Please design the shelf that ties together the two side frames of a steel equipment cart. It also carries a 10 kg tool bag.

Datum: the shelf's upper face, on the cart's centre. The frames are 1.5 mm steel sheet with inner faces at x ±258, running from y −413.5 (front) to 413.5. The shelf has to reach at least from y −400 to y 330. An upright bulkhead, as wide as the gap between the frames, ends 18 mm below the datum at y −41. In front, an accessory bin tips out and sweeps up to 20 mm below the datum.

People reach under the rear edge for boards stored below, so their fingers need room there. The cart is pushed over door sills, and the frames must stay square. It lives indoors. Quantity: 40 a year.

The shelf is a brace as much as a surface, so it needs edges that join well to thin frames. A shallow tray of 1.5 mm DC01 steel gives that: 742 × 516 mm, with all four edges folded down 18 mm. It is laser-cut, bent and spot-welded to the frames through its side lips, then powder coated with the whole carcass.

The 18 mm lips reach down to the bulkhead's top and stay 2 mm above the bin's sweep. They also stiffen the sheet: with 100 N spread over it, the sag is about 2 mm even if the edges are taken as free to turn.

The rear lip has a notch for fingers, 154 mm wide at its lower edge, 132 mm at the top and 11 mm deep. That leaves 7 mm of lip, so the rear edge is still stiffened across its full width.

The part in FreeCAD (millimetres):

```python
"""Shelf, from the middle of its upper face, which lies 36 in front of the cart's centre (y -36)."""

import math
import FreeCAD as App
import Part
from FreeCAD import Vector

THIN = 1.5
CORNER_GAP = 0.5
UP = Vector(0, 0, 1)
BOTH = (-1, 1)
FRAME_X = 258
SHELF_Y0 = -407
SHELF_Y1 = 335
SHELF_LIP = 18
GRIP_NOTCH = (66, 77, 11)


def fold(half, length, depth, t):
    """A sheet along y with both sides folded down at x = -half and half; bends have the inside radius t."""
    y = -length / 2
    zone = 2 * t
    bend = half - zone

    def line(a, b):
        return Part.makeLine(Vector(a[0], y, a[1]), Vector(b[0], y, b[1]))

    def arc(side, radius):
        middle = radius * math.sqrt(0.5)
        return Part.Arc(
            Vector(side * (bend + radius), y, -zone),
            Vector(side * (bend + middle), y, middle - zone),
            Vector(side * bend, y, radius - zone),
        ).toShape()

    edges = [
        line((half, -depth), (half, -zone)),
        arc(1, zone),
        line((bend, 0), (-bend, 0)),
        arc(-1, zone),
        line((-half, -zone), (-half, -depth)),
        line((-half, -depth), (t - half, -depth)),
        line((t - half, -depth), (t - half, -zone)),
        arc(-1, t),
        line((-bend, -t), (bend, -t)),
        arc(1, t),
        line((half - t, -zone), (half - t, -depth)),
        line((half - t, -depth), (half, -depth)),
    ]
    return Part.Face(Part.Wire(edges)).extrude(Vector(0, length, 0))


def pan(length, width, depth, t):
    """A sheet under z = 0 with flanges folded down and closed corners; its length runs along y."""
    u, v, zone = length / 2, width / 2, 2 * t
    ends = fold(u, 2 * (v - zone), depth, t).rotated(Vector(0, 0, 0), UP, 90)
    sides = fold(v, 2 * (u - zone), depth, t)
    reach = u - t - CORNER_GAP
    flanges = []
    for s in BOTH:
        y = u - t if s > 0 else -u
        flanges.append(Part.makeBox(width, t, depth - zone, Vector(-v, y, -depth)))
        x = v - t if s > 0 else -v
        flanges.append(Part.makeBox(t, 2 * reach, depth - zone, Vector(x, -reach, -depth)))
    return ends.multiFuse([sides] + flanges).removeSplitter()


def make_shelf():
    length = SHELF_Y1 - SHELF_Y0
    top, bottom, deep = GRIP_NOTCH
    y = length / 2
    notch = Part.Face(Part.makePolygon([
        Vector(-bottom, y, -SHELF_LIP),
        Vector(-top, y, deep - SHELF_LIP),
        Vector(top, y, deep - SHELF_LIP),
        Vector(bottom, y, -SHELF_LIP),
        Vector(-bottom, y, -SHELF_LIP),
    ])).extrude(Vector(0, -THIN, 0))
    return pan(length, 2 * FRAME_X, SHELF_LIP, THIN).cut(notch).removeSplitter()


result = make_shelf()
Part.show(result)
```
